Four of these hold a fan's front guard to its rear guard, so we need 800,000 a year. The owner swings each one open and shut with a finger.

Take the rivet's axis as the datum. The guards end in two flat rims, whose outer faces are 3.0 mm apart when closed. The front rim's edge is 4.3 mm outside the rivet, at 200 mm from the fan's centre; the rear rim's edge is 1 mm further in. The rivet is 2.5 mm in diameter and goes through the front rim only. It leaves 0.6 mm between the rim's face and its own head.

Shut, the part must reach round both edges and press the rims together so that they don't buzz. Open, at about 90°, it must be clear of the rear rim. It stays on the front guard when that is taken off. When shut, it may stand out no more than 5 mm past the rims. Dry rooms, occasional damp cloth.

A part that is swung by hand and still has to pinch should be a spring, so I use C45 strip, 0.4 mm thick, formed in a progressive die, then hardened and painted. It is a U lying on its side: one leg on the front rim, a back outside the edges, and one leg behind the rear rim.

Only the front leg reaches the rivet, with a 2.7 mm hole. The back and the rear leg start about 4 mm beyond it, so they swing clear of the rear rim. The back is about 20 mm long and passes 0.6 mm outside the front rim's edge.

The legs are 3.2 mm apart inside. A dimple 0.2 mm high, 11 mm from the rivet, brings that to the rims' 3.0 mm and puts the pressure at one known place. It also leaves 0.2 mm of play under the rivet's head, so the clip turns freely. The legs are set slightly closed before hardening, to give the pinch.

The model, in FreeCAD:

```python
"""Clip."""

import FreeCAD as App
import Part
from FreeCAD import Vector

RIM_H = 1.5
RIM_HOLE = 2.7
CLIP_T = 0.4
CLIP_BEND = 0.6
CLIP_BACK = 4.9
DIMPLE_AT, DIMPLE_D, DIMPLE_H = 11, 1.2, 0.2  # a clip bears on its dimple, and has so much play on its rivet

low, high = -RIM_H, RIM_H + DIMPLE_H
back = (4.3, 24)
front = [(3, 24), (-3, 19.5), (-3, -3), (3, -3)]
rear = [(3, 24), (-3, 22.5), (0, 7), (3, 4.3)]


def edge_at(shape, x, y, z):
    """The edge whose middle is nearest to a point."""
    point = Vector(x, y, z)
    return min(shape.Edges, key=lambda edge: edge.CenterOfMass.distanceToPoint(point))


def plate(points, z):
    """A flat jaw of the clip's thickness, with its underside at z."""
    corners = [Vector(x, y, z) for x, y in points]
    outline = Part.makePolygon(corners + corners[:1])
    return Part.Face(outline).extrude(Vector(0, 0, CLIP_T))


def bend(grow):
    """A block with rounded back edges, grown from the inside of the U."""
    block = Part.makeBox(
        CLIP_BACK + grow - 3,
        back[1] - back[0],
        high - low + 2 * grow,
        Vector(3, back[0], low - grow),
    )
    middle = (back[0] + back[1]) / 2
    edges = [edge_at(block, CLIP_BACK + grow, middle, z) for z in (low - grow, high + grow)]
    return block.makeFillet(CLIP_BEND + grow, edges)


def make_channel():
    """A U that straddles both rims; X points away from the shaft."""
    front_jaw = plate(front, high)
    middle = high + CLIP_T / 2
    front_jaw = front_jaw.makeFillet(3, [edge_at(front_jaw, -3, 19.5, middle)])
    front_jaw = front_jaw.makeFillet(2.5, [edge_at(front_jaw, x, -3, middle) for x in (-3, 3)])
    front_jaw = front_jaw.cut(Part.makeCylinder(RIM_HOLE / 2, 2 * RIM_H))
    rear_jaw = plate(rear, low - CLIP_T)
    return bend(CLIP_T).cut(bend(0)).fuse(front_jaw).fuse(rear_jaw)


dimple = Part.makeCone(
    DIMPLE_D / 2, DIMPLE_D / 2 + DIMPLE_H, DIMPLE_H, Vector(0, DIMPLE_AT, RIM_H)
)

result = make_channel().fuse(dimple).cut(dimple.translated(Vector(0, 0, CLIP_T))).removeSplitter()
Part.show(result)
```
